Close the rear of a submarine's dry electronics tube (150 mm outside, 143 mm seal bore, six M4 screws 6 mm from its end) against sea water at 300 m, proof-tested at 3.8 MPa; ten are needed a year. Measured from the axis, the outer face carries a connector (16 mm shank, M4 at ±14 both ways, 3 mm peg 15.5 above), an M10 vent 13.5 to port and 35 up, an M5 zinc 13 to starboard and 34 up, M5 studs at ±33, a ring (four M5 on 60 radius at 45°, 4 mm dowels at 15° and 200° from the top towards port) and, on each flank, a latch foot with M5 at 57 and 67 that pulls aft with 830 N. Inside, 33 below the axis, a tray needs M4 at ±24 and 3 mm dowels at ±31.

Pressure on the flat floor governs. I turn the cap from aluminium 6061-T6 and hard-anodise it against the sea. The zinc's thread is masked and stays bare, for the hard coat would insulate it. The floor is 14 mm thick over a 124 mm recess. With a hinged edge it sees 1.24 x 3.8 x (62/14)² = 92 MPa, about double that beside the connector's hole, still under the 240 MPa yield.

The spigot carries two O-rings of 3.5 mm cord. Each groove leaves 2.8 mm to the bore, a squeeze of 20%. The M4 radial threads lie ahead of them in a land 0.8 mm higher, so no screw hole is behind a seal. A 5 mm flange stops the tube.

Only the connector and the vent pass through the floor, and both seal on its outer face. All M5 threads are blind, 9.2 mm deep, and their drill points stop about 2 mm short of the floor's inner face. Turning makes seals and flange true to each other; the hole patterns follow on the mill and in a drilling jig.

CAD program (CadQuery, mm):

```python
"""Aft cap. The origin is the middle of its outer face; x points to port, y up and z forward, into the tube."""

from math import cos, radians, sin
import cadquery as cq

TRIM_STUDS = (-33, 33)
GROOVE_W = 4.8
GROOVE_DEPTH = 2.8
GROOVE_PITCH = 8
SEAL_PLAY = 0.05
FLANGE_T, TUBE_SCREWS, BOLT_R, BOLT_ANGLES = 5, range(0, 360, 60), 60, (45, 135, 225, 315)
CAP = (75, 71.5, 37, 14, 62, 11, 19)
LAND, LAND_END, RAMP = 0.8, 4.5, 2.5  # a tube's screw holes lie in a wider land, which the O-rings pass untouched; it ends so far before their grooves, in a ramp
CAP_VENT_AT, CAP_ANODE_AT = (13.5, 35), (-13, 34)  # each to port, then up
DOWEL = (3, 10)
RING_DOWELS = (15, 200)
RING_DOWEL = (4, 16)
CONNECTOR_BOLT = 14
SHANK = (16, 20)
PEG = (15.5, 3, 4)
BASE_SCREWS = (57, 67)
TRAY_T = 4
TRAY_BOLTS = ((-24, -33), (24, -33))
TRAY_DOWELS = ((-31, -33), (31, -33))
PITCH = {4: 0.7, 5: 0.8}


def around(r, angle):
    """A point on a round piece, so many degrees from its y."""
    return (r * sin(radians(angle)), r * cos(radians(angle)))


def drilled(side):
    """What drill and tap take out."""
    r, deep = side[-1]
    corners = [(0, -0.6), (side[0][0], -0.6), *side, (0, deep + 0.6 * r)]
    return cq.Workplane("XZ").polyline(corners).close().revolve(360, (0, 0), (0, 1))


def plain(d, depth):
    return drilled([(d / 2, depth)])


def tapped(m, depth):
    core = round(m - PITCH[m], 1)
    return drilled([(m / 2, depth), (core / 2, depth), (core / 2, depth + 2 * PITCH[m])])


def pressed(d, depth):
    """Reamed for a pin that is pressed in."""
    return plain(d - 0.03, depth + 1)


def holes(tool, points, plane="XY"):
    return cq.Workplane(plane).pushPoints(points).eachpoint(lambda loc: tool.val().moved(loc), True)


def closure_profile(closure):
    """A closure from its outer face: flange, spigot with its screw land, two O-ring grooves and a lead-in, recess."""
    flange, bore, length, floor, recess, _, groove = closure
    r, root, land = bore - SEAL_PLAY, bore - GROOVE_DEPTH, groove - LAND_END - 0.3
    head = [(flange - 0.5, 0), (flange, 0.5), (flange, FLANGE_T), (r + LAND, FLANGE_T)]
    grooves = [groove + k * GROOVE_PITCH for k in range(2)]
    seals = [p for z in grooves for p in ((r, z), (root, z), (root, z + GROOVE_W), (r, z + GROOVE_W))]
    return [(0, 0), *head, (r + LAND, land), (r, land + RAMP), *seals, (r, length - 2), (r - 0.7, length), (recess, length), (recess, floor), (0, floor)]


cap = cq.Workplane("XZ").polyline(closure_profile(CAP)).close().revolve(360, (0, 0), (0, 1))

# connector shank and vent, through the floor
cap = cap.cut(cq.Workplane("XY").circle(SHANK[0] / 2).extrude(CAP[3]))
cap = cap.cut(cq.Workplane("XY").center(*CAP_VENT_AT).circle(10 / 2).extrude(CAP[3]))

# connector peg and bolts
cap = cap.cut(holes(plain(PEG[1] + 0.1, PEG[2] + 1), [(0, PEG[0])]))
connector_bolts = [(a * CONNECTOR_BOLT, b * CONNECTOR_BOLT) for a in (-1, 1) for b in (-1, 1)]
cap = cap.cut(holes(tapped(4, 8.1), connector_bolts))

# M5 taps and ring dowels in the outer face
face_taps = [
    CAP_ANODE_AT,
    *[around(BOLT_R, a) for a in BOLT_ANGLES],
    *[(side * r, 0) for side in (1, -1) for r in BASE_SCREWS],
    *[(y, 0) for y in TRIM_STUDS],
]
cap = cap.cut(holes(tapped(5, 9.2), face_taps))
cap = cap.cut(holes(pressed(RING_DOWEL[0], RING_DOWEL[1] / 2), [around(BOLT_R, a) for a in RING_DOWELS]))

# tray bolts and dowels, from the recess floor
recess_floor = cq.Plane(origin=(0, 0, CAP[3]), xDir=(-1, 0, 0), normal=(0, 0, -1))
cap = cap.cut(holes(tapped(4, 8), TRAY_BOLTS, recess_floor))
cap = cap.cut(holes(pressed(DOWEL[0], DOWEL[1] - TRAY_T), TRAY_DOWELS, recess_floor))

# tube screws, radially into the spigot's land
spigot_tap = (
    tapped(4, 8.4)
    .rotate((0, 0, 0), (1, 0, 0), 90)
    .translate((0, CAP[1] + LAND - SEAL_PLAY, CAP[5]))
)
for angle in TUBE_SCREWS:
    cap = cap.cut(spigot_tap.rotate((0, 0, 0), (0, 0, 1), angle))

result = cap
```
